A toothed wheel that drives the track chain of a 20 to 25 tonne crawler excavator. It is bolted to the drive's hub and is replaced when worn. Axial positions are from the chain's middle.

- Chain: pitch 190 mm, bushes 59 mm in diameter. The track frame suits a pitch circle of 690 to 715 mm.
- The teeth must find their way between the chain's links when the chain sways.
- Hub: seat 399.7 mm in diameter; flange face 12 mm inboard, with sixteen M20 threads on a 450 mm circle.
- It is fitted from outboard, over a drum 390 mm across.
- Load: 96 kN of chain pull at the pitch circle, in both directions, with shocks from stones.
- Speed: up to 42 rpm.
- It runs unprotected in mud, grit and water.
- 3,000 a year, without spares.

With one tooth for each pitch, 11 teeth give a 674 mm pitch circle and 12 give 734, and both miss the frame's range. So there are 23 teeth with a bush in every second gap: 190 / sin(360°/23) = 704 mm. Because 23 is odd, each gap takes a bush only every second turn and all the gaps share the wear.

The gap's floor has a radius of 38 mm against the bush's 29.5, which leaves the bush room to shift as the chain's pitch wears longer. Each tooth narrows from 66 mm at its root to 40 mm at its tip, which leads it between the links.

The wheel is sand cast in 42CrMo4, since cutting such large gaps from solid would waste much steel. The teeth have 1.2° of draft both ways from the middle, where the mould parts. Only they are hardened, so the 24 mm web with its bolt holes stays tough. The 400 mm bore is turned to centre on the hub and clears the drum by 5 mm a side.

The part in CadQuery (millimetres):

```python
"""Sprocket."""

from math import radians, sin, tan
import cadquery as cq

SEAT_R = 200
SPROCKET_CIRCLE_R = 225
SPROCKET_BOLTS = 16
SPROCKET_TEETH, TIP_R, ROOT_R, GAP_R, FLANK, SPROCKET_TURN = 23, 358, 322.5, 38, 38, -5.5  # for bushes of 59
WEB_T = 24
RIM_W = 66
TIP_W = 40
WEB_R = 280
RIM_R = 308

SPROCKET_SIDE = [(SEAT_R, WEB_T / 2), (WEB_R, WEB_T / 2), (RIM_R, RIM_W / 2), (ROOT_R + 2, RIM_W / 2), (TIP_R, TIP_W / 2)]
GAP_APEX = ROOT_R + GAP_R - GAP_R / sin(radians(FLANK))
GAP = [(GAP_APEX, 0), *[(TIP_R + 8, way * (TIP_R + 8 - GAP_APEX) * tan(radians(FLANK))) for way in (-1, 1)]]


def sprocket_blank():
    return (
        cq.Workplane("XZ")
        .polyline([*SPROCKET_SIDE, (TIP_R + 0.5, 0), *[(r, -z) for r, z in SPROCKET_SIDE[::-1]]])
        .close()
        .revolve(360, (0, 0), (0, 1))
        .edges("%CIRCLE")
        .filter(lambda e: abs(e.radius() - WEB_R) < 1)
        .fillet(25)
        .edges("%CIRCLE")
        .filter(lambda e: abs(e.radius() - RIM_R) < 1)
        .fillet(5)
    )


def sprocket_ring():
    """The teeth are cast, with draft both ways from the middle."""
    ring = sprocket_blank()
    plan = cq.Sketch().polygon([*GAP, GAP[0]]).vertices("<X").fillet(GAP_R).reset()
    gap = (
        cq.Workplane("XY")
        .placeSketch(plan)
        .extrude(RIM_W / 2 + 1, taper=-1.2)
        .mirror("XY", union=True)
    )
    for k in range(SPROCKET_TEETH):
        ring = ring.cut(gap.rotate((0, 0, 0), (0, 0, 1), (180 + 360 * k) / SPROCKET_TEETH))
    return ring


bolt_holes = (
    cq.Workplane("XY", origin=(0, 0, WEB_T / 2))
    .polarArray(SPROCKET_CIRCLE_R, -SPROCKET_TURN, 360, SPROCKET_BOLTS)
    .circle(22 / 2)
    .extrude(-WEB_T)
)

result = sprocket_ring().cut(bolt_holes)
```
